Two upright members, 900 mm apart inside, form the backbone of a 10 t driverless carrier. Design one; 24 are needed a year. Datum: y from mid-length, z from the ground, in mm.
- Runs between end walls at y ±3,494, under a deck at z 690.
- Floors to weld to: z 70 within y ±1,540; z 175 beyond y ±2,620.
- Axle beams cross at y ±2,080: 170 wide, z 401 to 575. One rises 12 mm as it rocks.
- Between the floors, within 270 mm of each axle, drive motors swing below it, up to z 340.
- Flange plates, 25 thick from z 587, are welded to its inner face and reach 505 mm each way from each axle.
- Worst bending: 73 kNm at mid-length.
- Cables and a fitter's arm must reach the compartments outside it, in the middle and at both ends.

The depth follows what passes underneath: 620 mm between the axles, 310 mm over the motors, and 90 mm over the beams. The notch top at z 600 leaves 13 mm above the rocking beam.

I cut it by laser from 10 mm S355 in one length, so no joint falls in the bending path. Five Ø260 holes at z 400 give access in the middle. Through the central hole the section has about 182 × 10⁶ mm⁴, and 73 kNm gives some 130 MPa before deck and floor help.

The 90 mm over each beam is the weak place. It relies on the deck above and the flange plates below. Its corners are R20, and the step from full depth at y ±1,540 gets R150 to spread the stress.

At each end a 200 × 330 window with R40 corners admits arm and cables. Hand-size edges are chamfered 0.3 mm.

The part in CadQuery (millimetres):

```python
"""Inner web, drawn lying flat: x is the brief's y, y is its z from the ground, and the inner face lies on z = 0."""

import cadquery as cq

EDGE_BREAK = 0.3  # chamfer on cut edges that a hand meets
HALF_L = 3500
DECK_Z = 700
DECK_T = 10
WALL = 6
UNDER = DECK_Z - DECK_T
INNER_L = HALF_L - WALL
END_LOW, MID_LOW = 175, 70  # the web's lower edge at the ends and in the middle
AXLE_Y = 2080
ARCH = 540
ARCH_IN, ARCH_OUT = AXLE_Y - ARCH, AXLE_Y + ARCH
WEB_T, WEB_LOW, WEB_ARCH_R = 10, 380, 150
WEB_HOLE, WEB_HOLE_Z, WEB_HOLES = 260, 400, (-1280, -620, 0, 620, 1280)
WEB_WINDOW = (3090, 3290, 330, 660)
CROSS_Y = 105
WEB_NOTCH_Z = 600
WEB_NOTCH_R = 20


def mirrored(half):
    """An outline from its right half."""
    return half + [(-x, y) for x, y in reversed(half)]


def at_notch_top(edge):
    return abs(edge.Center().y - WEB_NOTCH_Z) < 1


def at_arch_corner(edge):
    centre = edge.Center()
    return abs(abs(centre.x) - ARCH_IN) < 1 and abs(centre.y - WEB_LOW) < 1


outline = mirrored([(ARCH_IN, MID_LOW), (ARCH_IN, WEB_LOW), (AXLE_Y - CROSS_Y, WEB_LOW), (AXLE_Y - CROSS_Y, WEB_NOTCH_Z), (AXLE_Y + CROSS_Y, WEB_NOTCH_Z),
                    (AXLE_Y + CROSS_Y, WEB_LOW), (ARCH_OUT, WEB_LOW), (ARCH_OUT, END_LOW), (INNER_L, END_LOW), (INNER_L, UNDER)])

web = cq.Workplane("XY").polyline(outline).close().extrude(WEB_T)
web = web.edges("|Z").filter(at_notch_top).fillet(WEB_NOTCH_R)
web = web.edges("|Z").filter(at_arch_corner).fillet(WEB_ARCH_R)

holes = (
    cq.Workplane("XY")
    .pushPoints([(y, WEB_HOLE_Z) for y in WEB_HOLES])
    .circle(WEB_HOLE / 2)
    .extrude(WEB_T)
)

near, far, low, high = WEB_WINDOW
windows = (
    cq.Workplane("XY")
    .pushPoints([(s * (near + far) / 2, (low + high) / 2) for s in (1, -1)])
    .rect(far - near, high - low)
    .extrude(WEB_T)
    .edges("|Z")
    .fillet(40)
)

web = web.cut(holes).cut(windows)
web = web.faces("<Z or >Z").edges().chamfer(EDGE_BREAK)

result = web
```
